- Stiffens the sloping side plate of a waste hopper from outside.
- Datum: the plate's inner face where it meets the hopper's flat base flange. From there the face leans outward by 182 over a height of 270. The plate is 5 thick.
- A flat rim lies on top at 270, from 180 to 235 out from the datum.
- The flange below reaches 95 out.
- Worst case: a dropped 400 kg load comes to rest on the plate in front of one rib.
- Outdoor-type dust and wet; everything around it is mild steel and gets painted after assembly.
- 240 a year.

I treat the rib as a small beam from flange to rim, welded to the plate's back. The slope is 34 degrees from upright, so 3.9 kN of waste presses square to the plate with 2.2 kN. Over the sloping length of 326 that bends the rib with about 180 Nm.

A rib 47 wide measured level is 39 deep across the slope. At 8 thick it sees about 88 MPa without any help from the plate, well under S235's yield.

The shape is a parallelogram. Its inner edge follows the plate's outer face, and its outer edge ends flush with the rim, so the rim is carried right out to its edge and nothing sticks out to catch. Laser cutting gets both slopes right at once, which leaves no fitting before welding.

The part in CadQuery (millimetres):

```python
"""Side flare rib."""

from math import atan2, cos, tan
import cadquery as cq

HOPPER_T = 5
RIM_W = 55
RIM_T = 8
THROAT_X = 465
MOUTH_X = 645
RIM_LAP = 2
FLARE_H = 270

SIDE_LEAN = atan2(MOUTH_X + RIM_LAP - THROAT_X, FLARE_H)

inner, outer, reach = HOPPER_T / cos(SIDE_LEAN), RIM_W - RIM_LAP, FLARE_H * tan(SIDE_LEAN)

result = (
    cq.Workplane("XY")
    .polyline([(inner, 0), (outer, 0), (outer + reach, FLARE_H), (inner + reach, FLARE_H)])
    .close()
    .extrude(RIM_T)
)
```
